This finger slides in a small gripper and carries the customer's jaw. Take depths from the floor of its guide channel, which is 4.1 mm wide and 2.4 mm deep.

- Two rows of five 1.2 mm balls, 1.15 mm deep and 4.05 mm apart, carry it through 2.05 mm of travel.
- A lever ball, 1.58 mm, drives it. The ball's centre stays 0.58 to 0.70 mm deep.
- A plate 3.9 × 2.8 × 0.61 mm closes the rows at each end, on an M1.6 screw 1.5 mm deep.
- Towards the opposite finger there is 4.2 mm of room from the lever ball's centre, plates included.
- Jaw seat: 4 × 4 mm, inner face 0.25 mm inboard of the lever ball, tip 16.6 mm deep. Two M2 threads lie 2.5 and 7.5 mm from the tip.

Loads are 14 N sideways at the tip, and a 50 N knock across the channel 22.4 mm deep. Quantity: 10,000 a year.

The ball tracks settle the material: 440C, milled, drilled and tapped soft, hardened to 58 HRC, then ground on tracks and jaw faces.

The foot is 7.5 mm long. Rebates of 0.2 mm for the end plates leave 7.1 mm of track, and five balls fill 6.0 mm. A row rolls half the finger's travel, so 1.1 mm of free length covers the 1.03 mm needed. Each rebate's shoulder stops its plate from turning on its single screw.

The blade stands flush with the foot's outer end, which puts the jaw face where it is wanted and lets the foot reach inward. The lever works in a plain 1.6 mm socket, 1.6 mm deep, so its ball can rise and fall as it swings.

Between the tracks a 2.7 mm web remains. Even counting its 1.6 mm holes as running right through, the knock gives about 150 MPa there if the whole foot shares it, low for this steel.

CAD program (CadQuery, mm):

```python
"""Finger. The origin is the mouth of the lever's socket, 0.1 mm deep in the channel, and depth runs towards -y.

FLOOR_Y, TRACK_Y and FOOT_Y count from the guide's back instead, 1.6 mm behind the channel's floor.
"""

from math import sqrt
import cadquery as cq

M2, M1_6 = 2, 1.6
PITCH = {M2: 0.4, M1_6: 0.35}
GUIDE_L, CHANNEL_W, CHANNEL_DEPTH = 4, 4.1, 2.4
FLOOR_Y = CHANNEL_DEPTH - GUIDE_L
BALL_D = 1.2
TRACK_Y = -2.75
TRACK_R = 0.65  # gothic-arch tracks, which touch each ball at 45 degrees and run right through
RELIEF_WEB = 2.7
RELIEF_W = 0.4
FINGER = 4
FINGER_OUT = 14.2
JAW_PITCH, JAW_END = 5, 2.5  # ISO metric M2 x 0.4, through
FOOT_L, FOOT_T, FOOT_GAP = 7.5, 3.1, 0.1
FOOT_Y = FLOOR_Y - FOOT_GAP
FINGER_L = FOOT_Y + GUIDE_L + FINGER_OUT
JAW_HOLES = [JAW_END + i * JAW_PITCH - FINGER_L for i in range(2)]
TRACK_Z = (FINGER + CHANNEL_W) / 4
SOCKET_D, SOCKET_DEPTH = 1.6, 1.6
STOPPER_W = 2.8
REBATE, REBATE_W = 0.2, STOPPER_W + 0.02  # its shoulder keeps a stopper square, and the outer one never leaves the channel
TRACK_L = FOOT_L - 2 * REBATE
STOPPER_SCREW_Y = -STOPPER_W / 2
STOPPER_THREAD = 1.92
STOPPER_DRILL = 2.45
SIDES = (1, -1)


def track_outline(plane):
    """Section of a ball track: half lies in the guide and half in a finger."""
    offset = (TRACK_R - BALL_D / 2) / sqrt(2)
    tip = sqrt(TRACK_R**2 - offset**2) - offset
    touch = BALL_D / 2 / sqrt(2)
    return (
        plane.moveTo(tip, 0)
        .threePointArc((touch, touch), (0, tip))
        .threePointArc((-touch, touch), (-tip, 0))
        .threePointArc((-touch, -touch), (0, -tip))
        .threePointArc((touch, -touch), (tip, 0))
        .close()
    )


finger = (
    cq.Workplane("XY")
    .polyline([
        (-TRACK_L / 2, 0),
        (TRACK_L / 2, 0),
        (TRACK_L / 2, -REBATE_W),
        (FOOT_L / 2, -REBATE_W),
        (FOOT_L / 2, -FINGER_L),
        (FOOT_L / 2 - FINGER, -FINGER_L),
        (FOOT_L / 2 - FINGER, -FOOT_T),
        (-FOOT_L / 2, -FOOT_T),
        (-FOOT_L / 2, -REBATE_W),
        (-TRACK_L / 2, -REBATE_W),
    ])
    .close()
    .extrude(FINGER / 2, both=True)
)

for s in SIDES:
    plane = cq.Workplane("YZ", origin=(0, TRACK_Y - FOOT_Y, s * TRACK_Z))
    track = track_outline(plane).extrude(FOOT_L / 2, both=True)
    relief = cq.Workplane("YZ", origin=(0, TRACK_Y - FOOT_Y, s * TRACK_Z)).rect(
        RELIEF_W, 2 * TRACK_Z - RELIEF_WEB
    ).extrude(FOOT_L / 2, both=True)
    finger = finger.cut(track).cut(relief)

finger = (
    finger.copyWorkplane(cq.Workplane("YZ", origin=(FOOT_L / 2, 0, 0)))
    .pushPoints([(y, 0) for y in JAW_HOLES])
    .hole(M2, FINGER)
    .copyWorkplane(cq.Workplane("ZX"))
    .pushPoints([(0, 0)])
    .hole(SOCKET_D, SOCKET_DEPTH)
)

for s, plane in zip(SIDES, ("YZ", "ZY")):
    finger = (
        finger.copyWorkplane(cq.Workplane(plane, origin=(s * TRACK_L / 2, STOPPER_SCREW_Y, 0)))
        .pushPoints([(0, 0)])
        .cboreHole(M1_6 - PITCH[M1_6], M1_6, STOPPER_THREAD, STOPPER_DRILL)
    )

result = finger
```
